The rear end of a rover's sheet-metal body runs from 232 to 600 mm above ground, between side walls 638.4 mm apart inside. Places count from the middle plane and the ground. A wheel needs 560 mm of free width up to 390 mm. The deck's flange, 20 mm high, lies behind the wall under 555 mm. An electronics locker, to be kept closed to sand, fills the plus side, from -40 mm to the side wall, above 440 mm; on that side go a 16 mm stop button at 100 mm, a 12 mm charging socket at 40 mm and a 12 mm switch at 160 mm, all 508 mm high. A glued-on film covers 400 to 485 mm. On both sides a wing's rib has M4 screws at 235 and 305 mm, 497 and 526 mm high, and brings 2.7 N m. The neighbours have 3.1 mm rivet holes: the deck's flange at 70 and 210 mm on both sides, 543 mm high; the locker at 0, 135 and 270 mm, 452 mm high, and at -29 mm, 475 and 518 mm high; the side walls 11 mm in from the rear wall's outer face, 250, 320, 390, 460, 520 and 582 mm high. Two a year.

The loads are small. A rib's 2.7 N m on four screws, 38 mm from their centre, is 18 N each. So 0.8 mm 5052-H32 is enough, cut by laser and folded. This alloy takes the tight bends.

Folds give the wall its stiffness: 20 mm laps along both sides, which also take the corner rivets, and a 10 mm rim on top. The arch for the wheel is 570 mm wide and reaches 400 mm, which leaves a leg of 34 mm at each side. Its corners have a radius of only 20 mm, which leaves the wheel 565 mm at 390 mm above ground. Corners of 40 mm would cut into its room: 560 mm would be free only up to 379 mm, and at 390 mm there would be 543.

Thin sheet holds no thread, so the ribs' eight holes are 5.4 mm, for self-clinching M4 nuts. The wings can then be screwed on from outside.

One window of 230 x 48 mm saves weight on the plain side, where the film hides it. The locker's side stays whole except for the button, switch, socket, nuts and rivets.

The part in CadQuery (millimetres):

```python
"""Rear wall, which holds the main switch, the charging socket and the locker too.

x runs from the middle plane toward the locker's side, y is the height above ground, and z points into the body from the wall's outer face.
"""

import cadquery as cq

CLINCH = {4: (5.4, 7.9, 2)}  # self-clinching nuts: hole, body, its height
CLINCH_HOLE = CLINCH[4][0]
RIVET_HOLE = 3.1
PANEL_HOLE = 12.2
BOX_L, BOX_W, BOX_BOTTOM, BOX_TOP, DECK_Z = 920, 640, 232, 600, 555
WALL_T = 0.8
LOCKER_T = 1
RIM_W = 10
LAP = 20
INSIDE_Y = BOX_W / 2 - WALL_T
WINDOW_R = 20
ARCH_W, ARCH_Z, ARCH_R = 570, 400, 20  # room for the end wheels to rise, in the corners too
END_WINDOWS = [((-175, 444), (230, 48)), ((175, 444), (230, 48))]  # under the film; only the first is cut here, since the second would open the locker
CORNER_X, CORNER_RIVETS = BOX_L / 2 - 11, (250, 320, 390, 460, 520, 582)
DECK_RIVET_Z = DECK_Z - 12
DECK_RIVETS_Y = (-210, -70, 70, 210)
LOCKER_Z = 440
LOCKER_Y = -40
LOCKER_RIVET_Z = LOCKER_Z + 12
LOCKER_RIVETS_Y = (0, 135, 270)
LOCKER_TAB_RIVETS = (475, 518)
STOP_AT = (100, 508)
SWITCH_AT = (160, 508)
STOP_HOLE = 16.2
SWITCH_HOLE = 12.2
CHARGER_AT = (40, 508)  # the charging socket in the rear wall
RIB_SCREWS = ((15, 85), (497, 526))
X, Y, Z = cq.Vector(1, 0, 0), cq.Vector(0, 1, 0), cq.Vector(0, 0, 1)
WALL_H = BOX_TOP - BOX_BOTTOM
END_WALL_FOLDS = [((0, BOX_TOP - 2 * WALL_T, 0), Y, Z, RIM_W, BOX_W - 2 * RIM_W - 2), *[((s * (INSIDE_Y - 2 * WALL_T), BOX_BOTTOM + WALL_H / 2, 0), X * s, Z, LAP, WALL_H - 8) for s in (1, -1)]]


def plate(middle, size):
    return cq.Workplane("XY").center(*middle).rect(*size).extrude(WALL_T)


def holes(points, d):
    return cq.Workplane("XY").pushPoints(points).circle(d / 2).extrude(WALL_T)


def fold(at, out, up, leg, length, t):
    """A square bend of inside radius t, with its leg."""
    return (
        cq.Workplane(cq.Plane(origin=at, xDir=out, normal=out.cross(up)))
        .moveTo(0, 0)
        .radiusArc((2 * t, 2 * t), -2 * t)
        .lineTo(2 * t, leg)
        .lineTo(t, leg)
        .lineTo(t, 2 * t)
        .radiusArc((0, t), t)
        .close()
        .extrude(length / 2, both=True)
    )


LOCKER_END_POINTS = [*[(y, LOCKER_RIVET_Z) for y in LOCKER_RIVETS_Y], *[(LOCKER_Y + LAP / 2 + LOCKER_T, z) for z in LOCKER_TAB_RIVETS]]
END_RIVET_POINTS = [(y, DECK_RIVET_Z) for y in DECK_RIVETS_Y]
RIB_POINTS = [(s * (BOX_W / 2 - back), z) for s in (-1, 1) for back in RIB_SCREWS[0] for z in RIB_SCREWS[1]]

arch = plate((0, BOX_BOTTOM), (ARCH_W, 2 * (ARCH_Z - BOX_BOTTOM))).edges("|Z").fillet(ARCH_R)
window = plate(*END_WINDOWS[0]).edges("|Z").fillet(WINDOW_R)

wall = (
    plate((0, BOX_BOTTOM + WALL_H / 2), (2 * INSIDE_Y - 4 * WALL_T, WALL_H - 8))
    .union(plate((0, BOX_TOP - 2 * WALL_T - LAP / 2), (END_WALL_FOLDS[0][4], LAP)))
    .cut(arch)
    .cut(window)
)
for at, out, up, leg, length in END_WALL_FOLDS:
    wall = wall.union(fold(at, out, up, leg, length, WALL_T))

corner_rivets = (
    cq.Workplane("YZ")
    .pushPoints([(z, BOX_L / 2 - CORNER_X) for z in CORNER_RIVETS])
    .circle(RIVET_HOLE / 2)
    .extrude(BOX_W / 2, both=True)
)
wall = (
    wall.cut(holes(END_RIVET_POINTS, RIVET_HOLE))
    .cut(holes([STOP_AT], STOP_HOLE))
    .cut(holes(RIB_POINTS, CLINCH_HOLE))
    .cut(holes([SWITCH_AT], SWITCH_HOLE))
    .cut(holes([CHARGER_AT], PANEL_HOLE))
    .cut(holes(LOCKER_END_POINTS, RIVET_HOLE))
    .cut(corner_rivets)
)

result = wall
```
